Last intermediate shaft in the gear case that rolls a robot's forearm. Depths in mm from the case's rim, inward positive.

- Output gear: module 1.5, 100 teeth, depth 13 to 29, centre distance 89.25.
- Driven gear on this shaft: 10 wide, bore 17, 5 mm keyway, depth 2 to 12, 71.5 mm at its tooth roots.
- Roller bearings 15 x 35 x 11 at -9.5 to 1.5 and 43 to 54. Their rings come apart.
- Another gear, 68 across, turns at depth 33 to 41 with its axis 46 mm away.

The output gear carries 145 N m lasting and 330 at its peak, in both directions. Play at the forearm must stay near 2 arcmin for the whole train, so this mesh may add only hundredths of a millimetre. Oil bath. Everything on the shaft is fitted at the bench. 600 a year.

The centre distance gives 2 x 89.25 / 1.5 - 100 = 19 teeth. They are cut into the shaft itself, since a separate pinion with a root of 24.75 mm would have little wall left round a bore.

At the peak the tooth force is 330 / 0.075 = 4400 N and the root stress about 4400 / (16 x 1.5 x 0.31) = 590 MPa; at the rated load it is 260. That calls for 16MnCr5, case-hardened. The flanks are ground and thinned by only 0.015 mm, for low play. The teeth are 18 wide, to cover the output gear's 16.

The driven gear is pressed onto 17.03 mm against a 23 mm collar. The press holds about 85 N m, against 330 x 19/100 = 63 at the peak, and the key is there in case it slips.

Collar and neck are both thinner than the tooth roots, so the hob runs out freely. The neck, 20 mm, also lets the neighbouring gear pass with 46 - 34 - 10 = 2 mm to spare. The journals are ground to 15.01 mm.

The model, in CadQuery:

```python
"""J4 slow pinion shaft."""

import math
import cadquery as cq


def polar(r, angle):
    return r * math.cos(math.radians(angle)), r * math.sin(math.radians(angle))


LEAD_IN = 0.5
GROUND_FLANKS = 0.01
MODULE, TEETH, WIDTH = 1.5, 19, 18
SLOW_BEARING, SLOW_BEARING_SUNK = (15, 35, 11), 9.5  # NJ 202, C0 10.2 kN against 3.6 kN at J4's peak; its depth in the lid
CASE_RIM = -168
CASE_FLOOR = -125
SLOW_JOURNAL, SLOW_SEAT = SLOW_BEARING[0] + 0.01, 17 + 0.03
SLOW_TEETH, SLOW_WHEEL, GEAR_ROOM, KEY_LONG = 13, 2, CASE_FLOOR - CASE_RIM, 8  # from the case's rim
TIP_D = MODULE * (TEETH + 2)


def teeth(plane):
    """The outline of an involute spur gear, 20 degrees, with a tooth on +x; the blank trims its tips."""
    pitch, pressure = MODULE * TEETH / 2, math.radians(20)
    base, tip, root = pitch * math.cos(pressure), pitch + 1.05 * MODULE, pitch - 1.25 * MODULE

    def half(r):
        lean = math.acos(min(base / r, 1))
        return math.degrees((math.pi / 2 - GROUND_FLANKS) / TEETH + math.tan(pressure) - pressure - math.tan(lean) + lean)

    middle, step = (base + tip) / 2, 360 / TEETH
    outline = plane.moveTo(*polar(root, -half(root)))
    for k in range(TEETH):
        at = k * step
        outline = (
            outline
            .lineTo(*polar(base, at - half(base)))
            .threePointArc(polar(middle, at - half(middle)), polar(tip, at - half(tip)))
            .threePointArc(polar(tip, at), polar(tip, at + half(tip)))
            .threePointArc(polar(middle, at + half(middle)), polar(base, at + half(base)))
            .lineTo(*polar(root, at + half(root)))
            .threePointArc(polar(root, at + step / 2), polar(root, at + step - half(root)))
        )
    return outline.close()


# The outside of the shaft as (radius, z), from its start to its end
start, end = -SLOW_BEARING_SUNK, GEAR_ROOM + SLOW_BEARING[2]
shoulder, teeth_end = SLOW_BEARING[2] - SLOW_BEARING_SUNK, SLOW_TEETH + WIDTH
profile = [
    (0, start),
    (SLOW_JOURNAL / 2 - LEAD_IN, start),
    (SLOW_JOURNAL / 2, start + LEAD_IN),
    (SLOW_JOURNAL / 2, shoulder),
    (SLOW_SEAT / 2 - LEAD_IN, shoulder),
    (SLOW_SEAT / 2, shoulder + LEAD_IN),
    (SLOW_SEAT / 2, SLOW_TEETH - 1),
    (23 / 2 - LEAD_IN, SLOW_TEETH - 1),
    (23 / 2, SLOW_TEETH - 1 + LEAD_IN),
    (23 / 2, SLOW_TEETH),
    (TIP_D / 2 - LEAD_IN, SLOW_TEETH),
    (TIP_D / 2, SLOW_TEETH + LEAD_IN),
    (TIP_D / 2, teeth_end - LEAD_IN),
    (TIP_D / 2 - LEAD_IN, teeth_end),
    (20 / 2, teeth_end),
    (20 / 2, GEAR_ROOM - LEAD_IN),
    (20 / 2 - LEAD_IN, GEAR_ROOM),
    (SLOW_JOURNAL / 2, GEAR_ROOM),
    (SLOW_JOURNAL / 2, end - LEAD_IN),
    (SLOW_JOURNAL / 2 - LEAD_IN, end),
    (0, end),
]
shaft = cq.Workplane("XZ").polyline(profile).close().revolve(360, (0, 0), (0, 1))

gaps = teeth(cq.Workplane("XY", origin=(0, 0, SLOW_TEETH)).circle(TIP_D)).extrude(WIDTH)

# Keyseat, DIN 6885, 5 wide and 3 deep
keyseat = (
    cq.Workplane("YZ", origin=(SLOW_SEAT / 2 - 3, 0, 0))
    .center(0, SLOW_WHEEL + 0.5 + KEY_LONG / 2)
    .slot2D(KEY_LONG, 5, 90)
    .extrude(4)
)

result = shaft.cut(gaps).cut(keyseat)
```
